Four insulated power packages on a mains converter need cooling: a bridge rectifier (3 W), a switch (3 W), a diode (1 W) and a thermostat that trips at 100 °C. Inlet air is 50 °C at most, and a 40 mm fan blows it from front to rear.

Datum: the board's top, in the plane where the packages' backs lie, at mid-length. The packages sit along that plane at -27, -9, +9 and +27 mm (plus is rearward), each held by an M3 screw 19.3 mm above the board that reaches up to 4 mm beyond the plane. The board has 3.2 mm holes for M3 screws from below, 3 mm behind the plane, at 0 and +34 mm.

Room: the fan ends at -46 mm, a choke stands 30 mm behind the plane, the head of an earthed board screw begins 23 mm behind it at +20 mm, and the earthed lid is 34 mm above the board. We need 3,000 a year.

The fan sends air along the row of packages, so I want fins that run the same way. That is a constant section, and it suits extruded 6063-T6 aluminium, sawn to 76 mm, drilled and tapped.

The section is 28 mm high and 20 mm deep. A 6 mm spine carries the packages on its flat face. It gives their screws up to 4 mm of thread, and it is thick enough for the two M3 foot holes, with 1.5 mm of metal on either side.

Six fins, 1.5 mm thick and 14 mm deep, leave gaps of 3.8 mm. The lowest fin lies on the board, so eleven faces meet the air: 11 x 14 x 76 = 11,700 mm². At 20 W/m²K, 7 W raises the sink by 30 K, to about 80 °C in 50 °C air, well below the thermostat's trip.

The package holes go right through the spine, which is easier to tap than a blind hole. At 19.3 mm they come out midway between two fins, so the drill doesn't meet a fin. The top stays 6 mm below the lid.

CAD program (CadQuery, mm):

```python
"""Heat sink. The flat face is x = 0; the power parts are screwed to it."""

import cadquery as cq

M3 = 3
SINK_H, SINK_SPINE, SINK_FIN, SINK_FINS, FIN_ROOT = 28, 6, 1.5, 6, 1
SINK_SCREW_Z, SINK_TAP, SINK_DRILL, TAP_DRILL = 19.3, 8, 9.5, 2.5
SINK_SIZES, SINK_FEET = [(76, 20), (58, 14)], [(0, 34), (-9, 26)]
POWER_PARTS = [(0, -27), (0, -9), (0, 9), (0, 27), (1, 0), (1, 18)]
n = 0

length, width = SINK_SIZES[n]
pitch = (SINK_H - SINK_FIN) / (SINK_FINS - 1)
screws = [(along, SINK_SCREW_Z) for on, along in POWER_PARTS if on == n]
feet = [(-SINK_SPINE / 2, y) for y in SINK_FEET[n]]

gaps = (
    cq.Workplane("XZ", origin=(-SINK_SPINE - width, 0, SINK_H / 2))
    .rarray(1, pitch, 1, SINK_FINS - 1)
    .rect(2 * width, pitch - SINK_FIN)
    .extrude(length / 2, both=True)
    .edges("|Y")
    .fillet(FIN_ROOT)
)

sink = (
    cq.Workplane("XY", origin=(-width, 0, 0))
    .box(width, length, SINK_H, centered=(False, True, False))
    .cut(gaps)
    .copyWorkplane(cq.Workplane("YZ"))
    .pushPoints(screws)
    .hole(M3)
    .copyWorkplane(cq.Workplane("XY"))
    .pushPoints(feet)
    .circle(M3 / 2)
    .cutBlind(SINK_TAP)
    .copyWorkplane(cq.Workplane("XY"))
    .pushPoints(feet)
    .circle(TAP_DRILL / 2)
    .cutBlind(SINK_DRILL)
)

result = sink
```
